- Joins the upper ends of two neighbouring heater rods and hangs them from a support.
- Datum: the furnace's upright axis, and the support's axis as height zero.
- Rods: upright, at radius 626, 10° to each side of the support. Each has a 38 mm shoulder 30 below zero and an M24 end that rises 81 from it, closed by a nut 38 across and 20 thick.
- Support: a level, radial ceramic rod of 40, which slides outward in its cold socket as the heater grows.
- Carries 1,000 A, and up to about 250 N once carbide has grown on the rods.
- Room: between radius 580 and 700.
- Up to 1,600 °C in hydrogen and HCl.
- 72 a year.

At 1,600 °C and 1,000 A, graphite is the natural choice, and 72 a year are milled from blocks. The piece is an arc of 25° from radius 600 to 652, so it follows the heater's circle, and 60 high, which fits between the rods' shoulders and their nuts.

The rod holes are 24.5 for the M24 ends, so the rods pass through and the nuts clamp the bridge against their shoulders. That pressed face carries the current, and no thread has to be cut in the block.

The support's hole, 40.4, crosses the middle. It leaves 9.8 mm above and below, the smallest section in the current's way: 52 x 19.6 = 1,019 mm², or about 1 A/mm². The weight of 250 N hardly loads it. The 0.4 mm of play lets the ceramic slip in at assembly.

The model, in build123d:

```python
"""Top bridge. z = 0 on its underside, where the rods' shoulders press; the support's axis, the brief's height zero, lies at z = 30 and points along +x."""

import math
from build123d import *

HEATER_IN = 600
HEATER_OUT = 652
ROD_R, ROD_STEP, BRIDGE_SPAN = 626, 20, 25
ROD_THREAD = 24
TOP_BRIDGE_T = 60
SUPPORT_D = 40
SUPPORT_SEAT = SUPPORT_D + 0.4


def polar(r, angle, v=0):
    """The point r along the ray at that angle, and v to its left."""
    c, s = math.cos(math.radians(angle)), math.sin(math.radians(angle))
    return r * c - v * s, r * s + v * c


def pin(d, at, along, long):
    """A round boss, or the room of a hole."""
    return Solid.make_cylinder(d / 2, long, Plane(at, z_dir=along))


def arc_bar(r0, r1, thick, start, span):
    with BuildPart() as piece:
        with BuildSketch(Plane.XZ.rotated((0, 0, start))):
            with Locations((r0, 0)):
                Rectangle(r1 - r0, thick, align=Align.MIN)
        revolve(axis=Axis.Z, revolution_arc=span)
    return piece.part


def bridge(outer, thick, hole):
    with BuildPart() as piece:
        add(arc_bar(HEATER_IN, outer, thick, -BRIDGE_SPAN / 2, BRIDGE_SPAN))
        add([pin(hole, (*polar(ROD_R, side * ROD_STEP / 2), 0), (0, 0, 1), thick) for side in (-1, 1)], mode=Mode.SUBTRACT)
    return piece.part


with BuildPart() as piece:
    add(bridge(HEATER_OUT, TOP_BRIDGE_T, ROD_THREAD + 0.5))
    add(pin(SUPPORT_SEAT, (HEATER_IN - 10, 0, TOP_BRIDGE_T / 2), (1, 0, 0), 80), mode=Mode.SUBTRACT)

result = piece.part
```
